Rotor for a dry vane vacuum pump, 3,000 a year, running at 2,800 rpm, counter-clockwise seen from the outer end. All sizes are from the shaft axis.

- Cast-iron cylinder: bore 56 mm, centre 3.43 mm below the axis, 28 mm long between two graphite plates. The gap at the top is to be 0.07 mm, at each end 0.04 mm.
- Shaft: 11.97 mm, with a 4 x 4 x 20 mm key whose top is 7.5 mm out. The rotor must float along it, so that the plates can centre it.
- Five graphite vanes, 2.94 mm thick and 17 mm deep, with tips bevelled at 23°, trail the rotation. They are thrown out by spin alone, slide in and out once a turn, and need about half their depth held at full reach. Air must not be trapped behind them.
- Torque: 0.5 N m.
- The pump warms by 60 K, draws damp air at up to 0.5 bar below atmosphere, and gets no oil.

The gaps are hundredths of a millimetre and the cylinder is iron, so the rotor has to grow with it. An aluminium one would take 0.02 mm of the 0.08 total end play over 60 K. C45 steel stays close to iron; nickel plating keeps damp air from rusting it.

It is turned, slotted and ground to 48.98 mm diameter and 27.90 mm length, then plated with 0.01 mm of electroless nickel on every face. That brings it to 49 mm diameter and 27.92 mm length, which gives the asked gaps. Bore, keyway and slots are cut 0.02 mm wider than drawn, as the nickel would otherwise take most of the bore's play. All other sizes here are over the nickel.

The slots are 18 mm deep. Cut radially they would end 0.5 mm from the shaft's bore. Set 11 mm off the axis they clear it by 4.3 mm, and the keyway by 2.5. That offset also suits the vanes' tips: asin(11/28) = 23°. At full reach about 9 of a vane's 17 mm stay in the slot.

A 2 mm deep groove in the outer face, along each slot's leading wall, joins the space behind the vane to the cell in front, so the vane neither sucks nor pumps.

The bore has 0.03 mm of play and the keyway 0.05, so the rotor floats.

The model, in FreeCAD:

```python
"""Pump rotor. Floats on its key between the two graphite plates, and turns counter-clockwise about z."""

import FreeCAD as App
import Part
from FreeCAD import Vector

SHAFT_D = 12
KEY_W = 4
KEY_TOP = 7.8
KEY_PLAY = 0.05
CYLINDER_L = 28
ROTOR_D = 49
END_GAP = 0.04
VANES = 5
VANE_T = 3
VANE_H = 17
VANE_OFF = 11
VANE_ROOT = 3.9
VENT_W, VENT_DEPTH, VENT_Y = 3, 2, VANE_OFF + 2
ROTOR_L = CYLINDER_L - 2 * END_GAP


def vane_slot():
    return Part.makeBox(VANE_H + 3, VANE_T, ROTOR_L, Vector(VANE_ROOT, VANE_OFF - VANE_T / 2, 0))


def vent_groove():
    r = VENT_W / 2
    x0, x1 = VANE_ROOT, VANE_ROOT + ROTOR_D / 2
    z = ROTOR_L - VENT_DEPTH
    a = Vector(x0 + r, VENT_Y - r, z)
    b = Vector(x1 - r, VENT_Y - r, z)
    c = Vector(x1 - r, VENT_Y + r, z)
    d = Vector(x0 + r, VENT_Y + r, z)
    outline = Part.Wire([
        Part.LineSegment(a, b).toShape(),
        Part.Arc(b, Vector(x1, VENT_Y, z), c).toShape(),
        Part.LineSegment(c, d).toShape(),
        Part.Arc(d, Vector(x0, VENT_Y, z), a).toShape(),
    ])
    return Part.Face(outline).extrude(Vector(0, 0, VENT_DEPTH))


def polar(shape):
    return [shape.rotated(Vector(0, 0, 0), Vector(0, 0, 1), i * 360 / VANES) for i in range(VANES)]


rotor = Part.makeCylinder(ROTOR_D / 2, ROTOR_L)
rotor = rotor.cut(Part.makeCylinder(SHAFT_D / 2, ROTOR_L))
key_w = KEY_W + KEY_PLAY
rotor = rotor.cut(Part.makeBox(key_w, KEY_TOP, ROTOR_L, Vector(-key_w / 2, 0, 0)))
for slot in polar(vane_slot()):
    rotor = rotor.cut(slot)

# a groove along each slot's leading wall keeps the vane's heel at the same pressure as its tip
for groove in polar(vent_groove()):
    rotor = rotor.cut(groove)

result = rotor.removeSplitter()
Part.show(result)
```
